This part is the middle of a small servo's case and locates its motor, gear pin and lower output bush; 50,000 are needed a year. Heights are from the servo's base, positions from the gear pin's axis. A 10 x 12 mm motor with a 3 mm nose stands at x = -5.4, its front face at 12.9; the 1.2 mm pin's lower end is at 13.0; a 3.4 x 3 mm bush at x = 5.8 has its top at 14.05 and takes 95 N sideways. These axes must lie within a 0.1 mm zone. An 8 x 8 x 3 mm potentiometer hangs under the bush from 10.25, and the output's 1.2 mm key comes down through the bush to turn it. A 9.4 mm gear turns on the pin from 14.25, and another needs support at 15.1 round the bush's axis. Covers meet the part at 5.5 and 16.0, with 1.2 mm screws at x = ±10.3, y = ±4.35. A three-core lead, 1.1 mm thick, leaves under the lower seam at +x. The panel opening is 24 x 12 mm.

Three axes in a 0.1 mm zone decide the shape: one deck, 1.15 mm thick, carries all the seats, and one mould half forms them, so the mould's closing error can't part them. Glass-filled nylon keeps 0.8 mm walls stiff.

The bush sits in a 5 mm boss that reaches below the deck, with 0.8 mm round it and a floor under it. The press fit is 0.03 mm. The motor's room scallops the side walls to about 0.6 mm, because a 10 mm can leaves no more in an 11.5 mm body. A rib steadies the can, and four more key the potentiometer.

A collar on the deck carries the upper gear at 15.1. It is cut away toward the pin, where the 9.4 mm gear turns. The long screw holes are cored from both ends and narrowest at their waist, so each core pin is short. Half-lap lips locate both covers, and a tongue under the end wall presses on the lead.

The part in CadQuery (millimetres):

```python
"""Middle case."""

import math
import cadquery as cq

LENGTH, WIDTH, CORNER = 23.4, 11.5, 1.0
DRAFT = 0.55
LOWER_SEAM = 5.5
UPPER_SEAM = 16.0
FLAT_TOP = 22.3
PANEL_DEPTH = 0.25
CHANNEL_W = 4.6
TONGUE_H = 0.4
OUTPUT_X = 5.8
CENTRES, MOTOR_CENTRES = 5.8, 5.4
PIN_X = OUTPUT_X - CENTRES
MOTOR_X = PIN_X - MOTOR_CENTRES
WALL, INSIDE_R, LIP_T, LIP_H, LIP_PLAY = 0.8, 0.25, 0.4, 0.6, 0.05
SIDE_LIP, SHORT_LIP, END_LIP = 17.0, 11.0, 5.4
SCREW_X, SCREW_Y, BOSS_R = 10.3, 4.35, 1.35
CLEAR_D = 1.3
HOLE_WAIST = 13.0
CEILING = FLAT_TOP - PANEL_DEPTH - WALL
SOCKET_R = 1.35
RIB_T, MOTOR_RIB_H, POT_RIB_H, POT_RIB_PITCH, RIB_PLAY = 0.8, 5.0, 4.5, 2.4, 0.05
SEATING_PLAY = 0.1

FIRST_MODULE, FIRST_TEETH, FIRST_SHIFT = 0.2, 46, -0.5
FIRST_TIP_D = FIRST_MODULE * (FIRST_TEETH + 2 * (1 + FIRST_SHIFT))
FIRST_W, SECOND_W, THIRD_W, OUTPUT_W = 0.6, 0.8, 1.4, 3.2
WHEEL_GAP, END_PLAY = 0.25, 0.2
OUTPUT_Z = CEILING - WHEEL_GAP - OUTPUT_W
THIRD_Z = OUTPUT_Z - WHEEL_GAP - THIRD_W
SECOND_Z = THIRD_Z - WHEEL_GAP - SECOND_W
FIRST_Z = SECOND_Z - WHEEL_GAP - FIRST_W
DECK_TOP = FIRST_Z - END_PLAY
MOTOR_D = 10.0
MOTOR_L = 12.0
NOSE_D = 3.0
DECK = WALL + SEATING_PLAY + MOTOR_L
PIN_D = 1.2
RUNNING_PLAY = 0.02
BUSH_PRESS = 0.03
FOOT_BUSH_D = 3.4
FOOT_BUSH_L = 3.0
FOOT_BUSH_Z = DECK_TOP - FOOT_BUSH_L
POT_W = 8.0
POT_Z = FOOT_BUSH_Z - WALL
SPINDLE_D = 1.8
CORNERS = [(sx, sy) for sx in (-1, 1) for sy in (-1, 1)]
SCREWS = [(sx * SCREW_X, sy * SCREW_Y) for sx, sy in CORNERS]


def lean(height, angle=DRAFT):
    return height * math.tan(math.radians(angle))


SEAM_INSET = lean(UPPER_SEAM - LOWER_SEAM)


def drafted(sketch, wide_z, narrow_z, angle=DRAFT):
    """The sketch at wide_z, extruded up or down to narrow_z with draft."""
    way = math.copysign(1, narrow_z - wide_z)
    plane = cq.Plane(origin=(0, 0, wide_z), xDir=(1, 0, 0), normal=(0, 0, way))
    return cq.Workplane(plane).placeSketch(sketch).extrude(abs(narrow_z - wide_z), taper=angle)


def pads(length, width, *centres, r=0.0):
    sketch = cq.Sketch().push(list(centres)).rect(length, width).reset()
    return sketch.vertices().fillet(r).reset() if r else sketch


def corner_blocks(r):
    """Four blocks that fill the corners, each rounded to r about its screw."""
    size = 5.0
    return pads(size, size, *[(sx * (SCREW_X - r + size / 2), sy * (SCREW_Y - r + size / 2)) for sx, sy in CORNERS], r=r)


def room(inset, mouth, floor):
    """The room inside the walls and between the screw bosses, drafted from its mouth to its floor."""
    space = drafted(pads(LENGTH - 2 * inset, WIDTH - 2 * inset, (0, 0)), mouth, floor)
    space = space.cut(drafted(corner_blocks(BOSS_R + lean(abs(floor - mouth))), floor, mouth))

    def is_rounded(edge):
        centre = edge.Center()
        upright = edge.BoundingBox().zlen > 0.1
        in_corner = abs(centre.x) > SCREW_X + 0.1 or abs(centre.y) > SCREW_Y + 0.1
        return (upright and in_corner) or abs(centre.z - floor) < 0.001

    return space.edges().filter(is_rounded).fillet(INSIDE_R)


def lips(z, inset, play=0.0):
    """The half lap of a seam: lips along the sides and ends, or with play the rebates that take them. The lower seam's leave room for the motor and the lead."""
    length, width = (size - 2 * (inset + WALL - LIP_T - play) for size in (LENGTH, WIDTH))
    side, end = (SIDE_LIP, length) if z == UPPER_SEAM else (SHORT_LIP, length / 2)
    outlines = pads(side + 6 * play, width, ((SIDE_LIP - side) / 2, 0)), pads(end, END_LIP + 6 * play, ((end - length) / 2, 0))
    return [drafted(sketch, z, z + LIP_H + 3 * play, 5) for sketch in outlines]


def turned(profile, x=0.0, y=0.0):
    """The solid that a closed profile of (diameter, z) gives about an upright axis at x, y."""
    points = [(d / 2, z) for d, z in profile]
    return cq.Workplane("XZ").polyline(points).close().revolve(360, (0, 0, 0), (0, 1, 0)).translate((x, y, 0))


def drafted_disc(d, x, wide_z, narrow_z, angle=DRAFT):
    """A round boss or hole of diameter d at wide_z, drafted to narrow_z."""
    narrow_d = d - 2 * lean(abs(narrow_z - wide_z), angle)
    return turned([(0, wide_z), (d, wide_z), (narrow_d, narrow_z), (0, narrow_z)], x)


def motor_pocket(floor):
    """The motor's room, which scallops the side walls, from the lower seam up or down to its floor."""
    return drafted_disc(MOTOR_D + 2 * RIB_PLAY + 2 * lean(abs(floor - LOWER_SEAM)), MOTOR_X, LOWER_SEAM, floor)


def blind_hole(d, x, mouth, floor):
    """A cored hole with a lead-in at its mouth."""
    lead = math.copysign(0.3, floor - mouth)
    return turned([(0, mouth), (d + 0.3, mouth), (d, mouth + lead), (d, floor), (0, floor)], x)


inside_x, inside_y = LENGTH / 2 - WALL, WIDTH / 2 - WALL
motor_r, pot_r, boss_d = MOTOR_D / 2 + RIB_PLAY, POT_W / 2 + RIB_PLAY, FOOT_BUSH_D + 2 * WALL
motor_rib = pads(inside_x + 0.2 + MOTOR_X - motor_r, RIB_T, ((MOTOR_X - motor_r - inside_x - 0.2) / 2, 0))
pot_ribs = pads(RIB_T, inside_y + 0.2 - pot_r, *[(OUTPUT_X + sx * POT_RIB_PITCH / 2, sy * (inside_y + 0.2 + pot_r) / 2) for sx, sy in CORNERS])

case = drafted(pads(LENGTH, WIDTH, (0, 0), r=CORNER), LOWER_SEAM, UPPER_SEAM)
# Tongue that nips the lead and keys the bottom cover
case = case.union(drafted(pads(WALL, CHANNEL_W - 0.1, (LENGTH / 2 - WALL / 2, 0)), LOWER_SEAM, LOWER_SEAM - TONGUE_H, 3))
# Seam lips and rebates, and the rooms over and under the deck
for lip in lips(UPPER_SEAM, SEAM_INSET):
    case = case.union(lip)
case = case.cut(room(SEAM_INSET + WALL, UPPER_SEAM + LIP_H, DECK_TOP))
case = case.cut(room(WALL, LOWER_SEAM, DECK))
for rebate in lips(LOWER_SEAM, 0, LIP_PLAY):
    case = case.cut(rebate)
# Bosses and seats of the three axes; one half of the mould forms all three
case = (
    case.union(drafted_disc(2 * SOCKET_R, PIN_X, DECK, DECK - WALL))
    .cut(motor_pocket(DECK))
    .union(drafted_disc(2 * SOCKET_R, PIN_X, DECK_TOP, FIRST_Z, 10))
    .union(drafted_disc(boss_d, OUTPUT_X, DECK, POT_Z))
    .cut(blind_hole(PIN_D, PIN_X, FIRST_Z, DECK))
    .cut(blind_hole(FOOT_BUSH_D - BUSH_PRESS, OUTPUT_X, DECK_TOP, FOOT_BUSH_Z))
    .cut(drafted_disc(SPINDLE_D, OUTPUT_X, FOOT_BUSH_Z, POT_Z))
    .cut(blind_hole(NOSE_D + RUNNING_PLAY, MOTOR_X, DECK, DECK_TOP))
)
# Collar that carries the second gear, open toward the first wheel
collar_d = FOOT_BUSH_D + 0.4
widening = 2 * lean(SECOND_Z - DECK_TOP)
collar = (
    drafted_disc(collar_d + 2 * WALL, OUTPUT_X, DECK_TOP, SECOND_Z)
    .cut(drafted_disc(collar_d + widening, OUTPUT_X, SECOND_Z, DECK_TOP))
    .cut(drafted_disc(FIRST_TIP_D + 2 * WHEEL_GAP + widening, PIN_X, SECOND_Z, DECK_TOP))
)
case = case.union(collar)
# Ribs that steady the motor and key the potentiometer
case = case.union(drafted(motor_rib, DECK, DECK - MOTOR_RIB_H))
case = case.union(drafted(pot_ribs, DECK, DECK - POT_RIB_H))
# Screw holes, cored from both ends
lower, upper = (CLEAR_D + 2 * lean(abs(seam - HOLE_WAIST)) for seam in (LOWER_SEAM, UPPER_SEAM))
for x, y in SCREWS:
    case = case.cut(turned([(0, LOWER_SEAM), (lower, LOWER_SEAM), (CLEAR_D, HOLE_WAIST), (upper, UPPER_SEAM), (0, UPPER_SEAM)], x, y))

result = case
```
